Please design the bridge for an oud. Players slide it by hand, up to 5 mm either way, to set the intonation.

Datum: the soundboard's surface, under the bridge's middle. The strings come from holes 112 mm behind, 3 mm up. They go on to a nut 570 mm ahead, where their undersides lie 4.4 mm below the datum. Their undersides must pass 3.0 to 3.3 mm above the datum plane 380 mm ahead, where the neck begins. Across, the single bass (1.04 mm) lies at −38.25 mm. Five pairs (0.61 to 0.84 mm) follow at a pitch of 15 mm, 3 mm apart in the pair, the last string at +38.25 mm.

All strings together press down with 75 N. They must slide over the bridge when tuned without tipping it. A pickguard begins 17.5 mm ahead of the datum. The top is soft spruce. 150 a year.

Height comes first: undersides 18.2 mm up put the strings 3.15 mm above the plane at the neck. The crest is 19 mm high, with notches 0.8 mm deep. The top may sink about 0.4 mm before the strings pass too low at the neck. If it sinks 1.5 mm, they pass at 3.15 − 1.5 / 3 = 2.65 mm, 0.35 mm too low, and the oud then needs a bridge 1.5 mm higher.

Only the strings hold the bridge down, so tipping sets the foot. At 20 mm broad, it tips only if string friction exceeds about 10 / 18.2 = 0.55, less a little for the unequal string angles. That still leaves 7.5 mm to the pickguard. The foot is 130 mm long, so 75 N presses on the spruce with just 0.03 MPa.

Maple is hard enough for the strings to bear on directly. To save mass, the sides lean in by 30 degrees to a crest 2 mm thick, and the ends sweep down to wings 4 mm high. The crest is 90 mm long for 76.5 mm of strings.

Each notch floor is an arch of 8 mm radius, so a string bends gently and slides. The bass notch is 1.5 mm wide, the rest 1 mm. The bridge is cut out on its side, then stood up for crest and notches.

The part in FreeCAD (millimetres):

```python
"""Bridge."""

import FreeCAD as App
import Part
from FreeCAD import Vector
from math import atan2, cos, radians, sin, tan

BRIDGE_COURSES = (15, 3)
GROOVE_WIDTHS = (1.5, *[1] * 10)
GROOVE_H = 0.8
BRIDGE_L, BRIDGE_T, BRIDGE_H = 130, 20, 19  # too broad for the strings to tip it, and high enough for the top to sink 0.4
CREST_L, CREST_T, WING_H, CREST_BEVEL = 90, 2, 4, 30
NOTCH_R, NOTCH_ARC = 8, 25  # the notches' floors are arched, and rubbed with graphite


def string_places(pitch, gap):
    """Across the oud, from the bass string: that lies at -X, uppermost for a right-handed player."""
    edge = (5 * pitch + gap / 2) / 2
    return [-edge] + [course * pitch - edge + side * gap / 2 for course in range(1, 6) for side in (-1, 1)]


def bridge_side():
    run, rise = (BRIDGE_L - CREST_L) / 2, BRIDGE_H - WING_H
    radius = (run**2 + rise**2) / (2 * rise)  # the arcs leave the wing tips level
    half = atan2(rise, run)
    mid_x = BRIDGE_L / 2 - radius * sin(half)
    mid_z = WING_H + radius * (1 - cos(half))
    y = -BRIDGE_T / 2
    foot_left, foot_right = Vector(-BRIDGE_L / 2, y, 0), Vector(BRIDGE_L / 2, y, 0)
    tip_left, tip_right = Vector(-BRIDGE_L / 2, y, WING_H), Vector(BRIDGE_L / 2, y, WING_H)
    crest_left, crest_right = Vector(-CREST_L / 2, y, BRIDGE_H), Vector(CREST_L / 2, y, BRIDGE_H)
    edges = [
        Part.makeLine(foot_left, foot_right),
        Part.makeLine(foot_right, tip_right),
        Part.Arc(tip_right, Vector(mid_x, y, mid_z), crest_right).toShape(),
        Part.makeLine(crest_right, crest_left),
        Part.Arc(crest_left, Vector(-mid_x, y, mid_z), tip_left).toShape(),
        Part.makeLine(tip_left, foot_left),
    ]
    return Part.Face(Part.Wire(edges))


def notch(x, width):
    top = BRIDGE_H - GROOVE_H
    r = width / 2
    left, right = Vector(x - r, 0, top + r), Vector(x + r, 0, top + r)
    upper_left, upper_right = Vector(x - r, 0, top + 2 * CREST_T), Vector(x + r, 0, top + 2 * CREST_T)
    profile = Part.Face(Part.Wire([
        Part.Arc(left, Vector(x, 0, top), right).toShape(),
        Part.makeLine(right, upper_right),
        Part.makeLine(upper_right, upper_left),
        Part.makeLine(upper_left, left),
    ]))
    centre, axis = Vector(x, 0, top - NOTCH_R), Vector(1, 0, 0)
    profile.rotate(centre, axis, -NOTCH_ARC)
    return profile.revolve(centre, axis, 2 * NOTCH_ARC)


foot = CREST_T / 2 + BRIDGE_H * tan(radians(CREST_BEVEL))
bevel = Part.Face(Part.makePolygon([
    Vector(-BRIDGE_L, -foot, 0),
    Vector(-BRIDGE_L, foot, 0),
    Vector(-BRIDGE_L, CREST_T / 2, BRIDGE_H),
    Vector(-BRIDGE_L, -CREST_T / 2, BRIDGE_H),
    Vector(-BRIDGE_L, -foot, 0),
])).extrude(Vector(2 * BRIDGE_L, 0, 0))
bridge = bridge_side().extrude(Vector(0, BRIDGE_T, 0)).common(bevel)
for x, width in zip(string_places(*BRIDGE_COURSES), GROOVE_WIDTHS):
    bridge = bridge.cut(notch(x, width))

result = bridge
Part.show(result)
```
